A toothed sector in a gauge movement swings 24.5° and drives the pointer. It needs an axle.

- **Bearings:** 2 mm reamed holes in two brass plates, each 1.5 mm thick, 10 mm apart inside. The axle must turn freely without oil and have a little end play.
- **Sector:** brass, 1 mm thick, bore 3.5 mm. Its rear face lies 6.5 mm in front of the rear plate. It must stand square to the axle and never slip or work loose.
- **Torque between sector and axle:** the link's 0.3 N at 11 mm gives 3.3 N·mm; most of it goes on through the sector to the pinion.
- **Room:** beside the sector, a link and its nut come within 5.5 mm of the axis.
- **Service:** ten years, -60 to +60 °C, with the pump's vibration.
- **Demand:** 10,000 a year.

The axle is turned from nickel silver, which runs well in brass and is ductile enough to be staked.

From the rear, a 1.95 mm pivot is followed by a body 5 mm thick and 6.4 mm long. The body ends in the shoulder that sets the sector's height. This shoulder is 0.75 mm wide all round the bore and keeps the sector square. The seat is 3.48 mm, so the sector has only 0.02 mm to shift before it is fixed.

A collar in front of the sector is then staked to 4.2 mm diameter and 0.4 mm height. That needs no screw or key, and it stays well inside the 5.5 mm that the link leaves. Past it the axle drops to 2.8 mm, so that a hollow punch can pass over and reach the collar.

The shoulders are 9.8 mm apart, which leaves 0.1 mm at each plate. The pivots have 0.05 mm of play and a 0.3 mm chamfer, so they enter the plates easily.

The model, in CadQuery:

```python
"""Arbor."""

import cadquery as cq

PLATE_T = 1.5
SECTOR_T = 1
PIVOT_D = 2
PIVOT_PLAY = 0.05
LEAD_IN = 0.3
EYE_D = 3.5
PIVOT = (PIVOT_D - PIVOT_PLAY, PLATE_T)
ARBOR = [PIVOT, (5, 6.4), (EYE_D - 0.02, SECTOR_T), (4.2, 0.4), (2.8, 2), PIVOT]


def height(steps):
    return sum(length for _, length in steps)


body = cq.Workplane("XY")
for n, (d, length) in enumerate(ARBOR):
    body = body.union(
        cq.Workplane("XY", origin=(0, 0, height(ARBOR[:n]))).circle(d / 2).extrude(length)
    )

result = body.faces("<Z or >Z").edges().chamfer(LEAD_IN)
```
